A friction disc has to lock a motor shaft and still slide along it. This hub joins the two. Distances are in mm from the start of the shaft's flats, rearwards.

- Shaft: 7.99 across, ending at 15, with two flats 90° apart that measure 7.5 across. The hub is pushed on from the rear, stops where the flats begin, and must lock there.
- Disc: square hole 12.06 across with rounded corners, lying from 1.05 to 6.05. It floats 0.15 along the hub.
- A fixed plate with a 17.5 hole lies from 6.05 to 8.45.
- Behind it, three pillars leave 22.8 across. A screwdriver reaches in from the side there. The cover starts at 18.

The brake holds up to 2 N m, and the hub turns at 1,800 rpm. Dry, indoors. 5,000 a year.

The shape is a square with a round collar behind it and no undercut along the axis, which suits pressing from powder. Sizing afterwards brings the square to 12 mm, so the disc keeps its 0.06 mm of play. Only the two screw holes need cutting.

The square is 9.2 mm long and passes through the fixed plate: with 1.5 mm corner radii it measures 15.7 mm across the corners, in a 17.5 mm hole. A 0.4 mm lead-in helps it into the disc.

The bore has two flats of its own, so the 2 N m goes through the shape and the screws only lock the hub. An M3 set screw presses on each shaft flat, through a collar 19 mm across and 5.5 mm long. The collar hides 5 mm screws fully and clears the pillars by 1.9 mm. It starts 0.75 mm behind the plate.

CAD program (build123d, mm):

```python
"""Brake hub. It stops at the end of the shaft's flats, and a set screw on each flat locks it."""

from build123d import *

LEAD = 0.4  # lead-in chamfers
SLIP = 0.03
B608 = (8, 22, 7, 12.5)
MOTOR_SHAFT_D, MOTOR_SEAT, MOTOR_WIDTH = B608[:3]
HUB_AF, HUB_R, HUB_AT, HUB_L, FLAT = 12, 1.5, 114, 9.2, 7.5
HUB_COLLAR_D = 19
HUB_COLLAR_L = 5.5
FLAT_ANGLES = (0, 90)
SET_SCREW_AT = HUB_AT + HUB_L + HUB_COLLAR_L / 2
STANDING = (Align.CENTER, Align.CENTER, Align.MIN)


def section(*points):
    """Half a lengthwise section through (diameter, z) points, to be revolved."""
    with BuildSketch(Plane.XZ) as half:
        Polygon(*[(d / 2, z) for d, z in points], align=None)
    return half.sketch


def bore(points):
    """The section of the room inside a bore."""
    return section((0, points[0][1]), *points, (0, points[-1][1]))


def wall(d, z0, z1, front=0, rear=0):
    """A diameter from z0 to z1 with chamfered ends; a bore's chamfers are negative."""
    return ([(d - 2 * front, z0)] if front else []) + [(d, z0 + abs(front)), (d, z1 - abs(rear))] + ([(d - 2 * rear, z1)] if rear else [])


def flats(play):
    """What the two flats take off the shaft."""
    with BuildSketch() as cut:
        with Locations(*[Rot(0, 0, angle) * Pos(FLAT - MOTOR_SHAFT_D / 2 + play + 1, 0) for angle in FLAT_ANGLES]):
            Rectangle(2, MOTOR_SHAFT_D)
    return cut.sketch


def square(across):
    with BuildSketch() as outline:
        RectangleRounded(across, across, HUB_R + (across - HUB_AF) / 2)
    return outline.sketch


def hub_bore():
    with BuildSketch() as hole:
        Circle(MOTOR_SHAFT_D / 2 + SLIP)
        add(flats(SLIP), mode=Mode.SUBTRACT)
    return hole.sketch


def hub_form(stock=0):
    """The square, with a lead-in that stops short of the rim, and the collar behind it; stock is for sizing."""
    with BuildPart() as form:
        extrude(square(HUB_AF - 0.4).moved(Pos(Z=LEAD)), LEAD, dir=(0, 0, -1), taper=45)
        with BuildSketch(Plane.XY.offset(LEAD)):
            RectangleRounded(HUB_AF + 2 * stock, HUB_AF + 2 * stock, HUB_R + 2 * stock)
        extrude(amount=HUB_L - LEAD)
        revolve(bore(wall(HUB_COLLAR_D, HUB_L, HUB_L + HUB_COLLAR_L)), Axis.Z)
    return form.part


with BuildPart() as hub:
    add(hub_form())
    extrude(hub_bore(), HUB_L + HUB_COLLAR_L, dir=(0, 0, 1), mode=Mode.SUBTRACT)
    with Locations(*[Pos(Z=SET_SCREW_AT - HUB_AT) * Rot(0, 0, angle) * Rot(0, 90, 0) for angle in FLAT_ANGLES]):
        Cylinder(3 / 2, HUB_COLLAR_D, align=STANDING, mode=Mode.SUBTRACT)

result = hub.part
```
